Fourteen soft air hoses are pushed onto a connector plate that serves a robot hand. One part should hold them all, so that a tug from the moving arm doesn't pull any off.

Datum: centre of the plate's outer face, which is 33 mm wide and 15 high. The nipples stand in two rows at heights of ±4.5 mm, seven to a row at a pitch of 4.5. Each is 5 mm long and has two barbs, 2.3 mm across at their widest, 1 and 3 mm from the plate. Hoses are 3 mm outside and 1.5 inside, and measure about 3.5 over a barb. Air pressure is at most 55 kPa. Two M3 screws at ±6.75 on the centre line pass through to the hand, and a 1.7 mm hole at the plate's centre is free for your use. The hoses have to be fitted one by one, in view. Ten a year.

Fitting the hoses in view means that the clamp comes afterwards: a plate threaded onto the hoses first, then slid down and screwed on. Fourteen separate clips wouldn't fit at a 4.5 mm pitch with room for fingers.

Each hole starts at 3.6 mm, just over the 3.5 of a stretched hose, and narrows to 3.2 at 3 mm from the plate, where the outer barb is widest. There the hose's wall of 0.6 mm has only (3.2 - 2.3) / 2 = 0.45, a squeeze of a quarter. A pull drags the hose into the taper and wedges it tighter. The exit flares to 3.8 so that no edge cuts a bending hose.

The plate is 5.5 mm thick, which covers the 5 mm nipples, with a rim 1 mm proud along its upper and lower edges. A 2.2 mm tapping screw in the centre hole holds it while the M3 screws are out. It is printed in PA12 powder, lying flat to keep the holes round.

The model, in CadQuery:

```python
"""Hose clamp."""

import cadquery as cq

LEAD_IN = 0.5
SCREW_HOLE = 3.4
PORT_BLOCK = (33, 4, 15)
PORT_COLUMNS, PORT_PITCH, PORT_ROW_Z = 7, 4.5, 4.5  # two rows, so that each nipple is reached from above or below
NIPPLE_L = 5
NIPPLE_COLLAR = (4, 0.6)
BARB_L = 2
GASKET_T = 2
GASKET_SQUEEZE = 0.5
PLUG_GAP = 2 * NIPPLE_COLLAR[1] + GASKET_T - GASKET_SQUEEZE
CLAMP_T, CLAMP_RIM_T, CLAMP_RIM_H = 5.5, 2, 1
CLAMP_MOUTH_D, CLAMP_GRIP_D, CLAMP_EXIT_D = 3.6, 3.2, 3.8  # a hose is 3.5 across on its barb
CLAMP_FROM = PLUG_GAP + PORT_BLOCK[1]
HOSE_PLUG_T = CLAMP_FROM + CLAMP_T
PLUG_SCREW_X = 6.75
BOARD_HOLE_D = 2.4


def port_place(column, row):
    return (column - (PORT_COLUMNS - 1) / 2) * PORT_PITCH, row * PORT_ROW_Z


PORT_PLACES = [port_place(column, row) for row in (-1, 1) for column in range(PORT_COLUMNS)]
PLUG_SCREWS = [(side * PLUG_SCREW_X, 0) for side in (-1, 1)]


def plug_plate(start, thickness, extra_height=0):
    """A plate as wide and high as the connector plate, or higher, that begins at y = start."""
    width, _, high = PORT_BLOCK
    return (
        cq.Workplane("XY", origin=(0, start, 0))
        .box(width, thickness, high + 2 * extra_height, centered=(True, False, True))
    )


def make_hose_clamp():
    """Slid down the hoses and screwed to the connector plate, it squeezes each hose's wall by a quarter on its outer barb; a pull only wedges the hose tighter.
    y points outward, along the hoses, and the centre of the connector plate's outer face is at y = CLAMP_FROM, 6.7 mm from the origin."""
    grip_from, grip_to = NIPPLE_L - BARB_L, CLAMP_T - 2 * LEAD_IN
    hose_way = (
        cq.Workplane("XY", origin=(0, CLAMP_FROM, 0))
        .polyline([
            (0, 0),
            (CLAMP_MOUTH_D / 2, 0),
            (CLAMP_GRIP_D / 2, grip_from),
            (CLAMP_GRIP_D / 2, grip_to),
            (CLAMP_EXIT_D / 2, CLAMP_T),
            (0, CLAMP_T),
        ])
        .close()
        .revolve(360, (0, 0, 0), (0, 1, 0))
    )
    clamp = (
        plug_plate(CLAMP_FROM, CLAMP_T)
        .union(plug_plate(HOSE_PLUG_T - CLAMP_RIM_T, CLAMP_RIM_T, CLAMP_RIM_H))
        .faces(">Y").edges().chamfer(LEAD_IN)
    )
    for x, z in PORT_PLACES:
        clamp = clamp.cut(hose_way.translate((x, 0, z)))
    return (
        clamp.copyWorkplane(cq.Workplane("XZ"))
        .pushPoints(PLUG_SCREWS).hole(SCREW_HOLE)
        .pushPoints([(0, 0)]).hole(BOARD_HOLE_D)
    )


result = make_hose_clamp()
```
